When objectives are changed, users want the coarse focus to come back up to the same height and no further. This ring gives them that stop. They turn it to a setting and lock it by hand, without tools.

Along the right knob's axis, from the body's face: a fixed brass drum of 35.94 mm diameter runs from 0 to 14.6. It has a groove 4 mm wide and 0.5 deep centred at 11, for whatever locks the ring. A 38 mm lip follows, up to 17.4. The coarse knob's flat face is at 19. From it a 3 mm pin, on a 21 mm radius, reaches in to 15.2. The ring must catch that pin and hold against 0.5 N m.

It goes on to the drum from the body side before the drum is fitted. 400 a year.

The 36 mm bore turns on the drum with 0.06 mm of play and runs from 0.3 to 14.5. The drum's lip then keeps the ring from coming off, and a 50 mm recess beyond 14.5 clears both the lip and the knob's pin.

In the web, on the 21 mm radius, a 2.97 mm hole grips a 3 x 8 dowel pin. The pin stands 3.8 mm into the recess and overlaps the knob's pin by 3.1 mm. At 0.5 N m each sees only 24 N.

An M4 thumb screw enters radially at 11, over the groove, so marks from its tip stay below the running surface. Tightened to 0.3 N m it presses with 375 N. With friction of 0.15 at the tip and the opposite wall, the ring holds about 2 N m, four times the need.

The ring is turned from 6061 and anodised; its 58 mm outside ends 0.8 mm short of the knob.

CAD program (CadQuery, mm):

```python
"""Limit ring."""

import math
import cadquery as cq

TIGHT = -0.03


def polar(r, angle):
    return r * math.cos(math.radians(angle)), r * math.sin(math.radians(angle))


PIN_D = 3
LIMIT_R, LIMIT_TURN, KNOB_PIN = 21, 86.5, 125  # the right ring carries a pin that the knob's pin meets: the upper focus limit, drawn wide open
PINS_MEET = 2 * math.degrees(math.asin(PIN_D / 2 / LIMIT_R))
LIMIT_PINS = [polar(LIMIT_R, KNOB_PIN - a) for a in (LIMIT_TURN + PINS_MEET, 0)]
DRUM_D = 36
DRUM_L = 14.5
LIMIT_SET = 11
LIMIT_RING = ([(56, 0.3), (58, 1.3), (58, 17.7), (57, 18.2)], [(DRUM_D, 0.3), (DRUM_D, DRUM_L), (50, DRUM_L), (50, 18.2)])


def turned(outside, bore):
    """A round piece."""
    profile = [(d / 2, z) for d, z in [*outside, *bore[::-1]]]
    return cq.Workplane("XZ").polyline(profile).close().revolve(360, (0, 0, 0), (0, 1, 0))


pin_hole = cq.Workplane("XY").pushPoints([LIMIT_PINS[0]]).circle((PIN_D + TIGHT) / 2).extrude(DRUM_L + 1)
set_screw_hole = cq.Workplane("XZ").center(0, LIMIT_SET).circle(2).extrude(-30)

collar = turned(*LIMIT_RING).cut(pin_hole).cut(set_screw_hole)

result = collar
```
